The camera head of a sewer robot turns on two axes, and each axis ends in the same small spur gear. On one axis it meshes with an 18-tooth pinion of module 0.5 at 16.5 mm between centres, on the other with a 48-tooth idler at 24 mm. The axis' shaft has a seat of 10 mm. Between shaft and gear goes a bought tolerance ring, 10 × 11.5 × 4 mm, which slips at 0.8 N m so that a knock on the camera does not break the drive. A cover leaves 4.5 mm of width from the shaft's shoulder. The gear turns at about 5 rpm, in both directions, with a little grease in dry gas. Count on 300 a year.

At 16.5 mm from an 18-tooth pinion of module 0.5, the gear must have 48 teeth, and that suits the idler too.

The ring limits the load: 0.8 N m at a pitch radius of 12 mm is 67 N on the teeth. I make the gear 4 mm wide, the full width of the ring, with 0.5 mm left to the cover. Taking a form factor of 0.4, the root stress is 67 / (4 × 0.5 × 0.4) = 84 MPa, which free-cutting brass carries. Brass also runs well at this speed with little grease.

The blank is turned and then hobbed, with the teeth thinned by 0.04 mm for backlash. The bore is reamed to 11.5 mm, because its size sets the torque at which the ring slips. The 5.6 mm of metal between bore and tooth root keeps the ring's pressure from distorting the teeth.

The model, in FreeCAD:

```python
"""Drive gear."""

import math
import FreeCAD as App
import Part
from FreeCAD import Vector

MODULE = 0.5
WHEEL_TEETH = 48
GEAR_W = 4
BACKLASH = 0.04
CLUTCH_D = 11.5
SIDES = (1, -1)


def polar(r, angle):
    return Vector(r * math.cos(math.radians(angle)), r * math.sin(math.radians(angle)), 0)


def gear_outline(teeth):
    """Involute teeth of 20 degrees, thinned by the backlash."""
    pitch = MODULE * teeth / 2
    base, root, tip = pitch * math.cos(math.radians(20)), pitch - 1.25 * MODULE, pitch + MODULE
    involute = lambda r: math.tan(a := math.acos(min(base / r, 1))) - a
    half = lambda r: math.degrees((math.pi * MODULE / 2 - BACKLASH) / (2 * pitch) + involute(pitch) - involute(r))
    edges = []
    for a in (360 * k / teeth for k in range(teeth)):
        for s in SIDES:
            flank = [polar(r, a + s * half(r)) for r in (max(root, base), pitch, tip)]
            edges.append(Part.Arc(*flank).toShape())
            if base > root:
                edges.append(Part.makeLine(polar(root, a + s * half(root)), polar(base, a + s * half(base))))
        edges.append(Part.makeLine(polar(tip, a - half(tip)), polar(tip, a + half(tip))))
        edges.append(Part.makeLine(polar(root, a + half(root)), polar(root, a + 360 / teeth - half(root))))
    return Part.Face(Part.Wire(Part.sortEdges(edges)[0]))


gear = gear_outline(WHEEL_TEETH).extrude(Vector(0, 0, GEAR_W))
result = gear.cut(Part.makeCylinder(CLUTCH_D / 2, GEAR_W))
Part.show(result)
```
